- Carries two folding blades on a drone's motor. 300 needed a year.
- Datum: the motor's axis and its flat 32 mm boss, z up.
- Motor: a pilot 12.94 mm across and 2 mm high; M3 threads at (±10, ±6) mm for screws from above.
- Blades: pivots 22 mm from the axis on either side, along y. Roots are 7 mm thick and 22 mm wide, with parallel sides. With its washers, each root fills 9.6 mm.
- Pivot bushes: 5.95 mm spigots, 1.8 mm long, with M4 × 20 screws from above through a 3 mm top plate.
- Blades fold to lie side by side toward +x or −x, and must stop there.
- Loads at 6,000 rpm: each blade pulls outward with 1.9 kN, of which about 1.0 kN comes to this part; 96 N of thrust and 3.2 N m.
- Balance matters. Outdoors.

The blades' pulls are equal and opposite, so a straight bar between the pivots carries them best. It is 66 × 22 mm with round ends, 7 mm thick, and 30 mm wide in the middle to hold the motor's screws. The worst place is the wall of each bush seat: 1.0 kN on about 6 × 1.5 mm is 110 MPa, repeated at every flight. 7075 takes that with a wide margin. The seats are 6 mm across and 2 mm deep, and leave 5 mm below for the M4 thread.

A block rises 9.6 mm in the middle. It sets the top plate's height, so the screws clamp metal and never the blade roots. It is 21.6 mm wide along y, which leaves 0.2 mm beside each folded root; its flat sides are the stops.

Below, a 13 mm recess, 2.5 mm deep, centres the hub on the motor. Pilot, bore, through holes and outline are milled from below in one set-up. The block and the bush seats are milled from above in a second, centred on the 8 mm bore. The seats place the blades, so for balance the middle between them must lie within 0.03 mm of the recess's axis, which is no more than the pilot's own play to each side.

CAD program (CadQuery, mm):

```python
"""Propeller hub. The block between the roots stops each blade when it is folded."""

import cadquery as cq

CLEAR_M3 = 3.4
LEAD_IN = 0.5
PILOT_D = 13
PILOT_H = 2
BLADE_PIVOT = 22
ROOT_R = 11
ROOT_T = 7
WASHER_T = 1
HUB_T = 7
HUB_BLOCK = (30, 21.6)
HUB_BORE = 8
WAVE_H = 0.6
HUB_GAP = ROOT_T + 2 * WASHER_T + WAVE_H
SPIGOT_D = 6
SPIGOT_SEAT = 2
HUB_SCREWS = [(x, y) for x in (-10, 10) for y in (-6, 6)]
PIVOTS = [(0, -BLADE_PIVOT), (0, BLADE_PIVOT)]


def hub_block(height):
    return cq.Workplane("XY").rect(*HUB_BLOCK).extrude(height).edges("|Z").fillet(1)


# Base plate, with the corners between the roots and the block filleted
hub = (
    cq.Workplane("XY")
    .slot2D(2 * BLADE_PIVOT + 2 * ROOT_R, 2 * ROOT_R, 90)
    .extrude(HUB_T)
    .union(hub_block(HUB_T))
    .edges("|Z")
    .edges(
        cq.selectors.BoxSelector(
            (-ROOT_R - 1, -HUB_BLOCK[1] / 2 - 1, 0),
            (ROOT_R + 1, HUB_BLOCK[1] / 2 + 1, HUB_T),
        )
    )
    .fillet(2.7)
)
hub = hub.union(hub_block(HUB_T + HUB_GAP))

# Pilot recess with its lead-in
hub = hub.cut(cq.Workplane("XY").circle(PILOT_D / 2).extrude(PILOT_H + 0.5))
hub = (
    hub.faces("<Z")
    .edges(cq.selectors.NearestToPointSelector((0, 0, 0)))
    .chamfer(LEAD_IN)
)

# Bore, screw holes and pivot holes
holes = (
    cq.Workplane("XY")
    .circle(HUB_BORE / 2)
    .pushPoints(HUB_SCREWS)
    .circle(CLEAR_M3 / 2)
    .pushPoints(PIVOTS)
    .circle(2)
    .extrude(HUB_T + HUB_GAP)
)
hub = hub.cut(holes)

# Spigot seats
seats = (
    cq.Workplane("XY", origin=(0, 0, HUB_T))
    .pushPoints(PIVOTS)
    .circle(SPIGOT_D / 2)
    .extrude(-SPIGOT_SEAT)
)
result = hub.cut(seats)
```
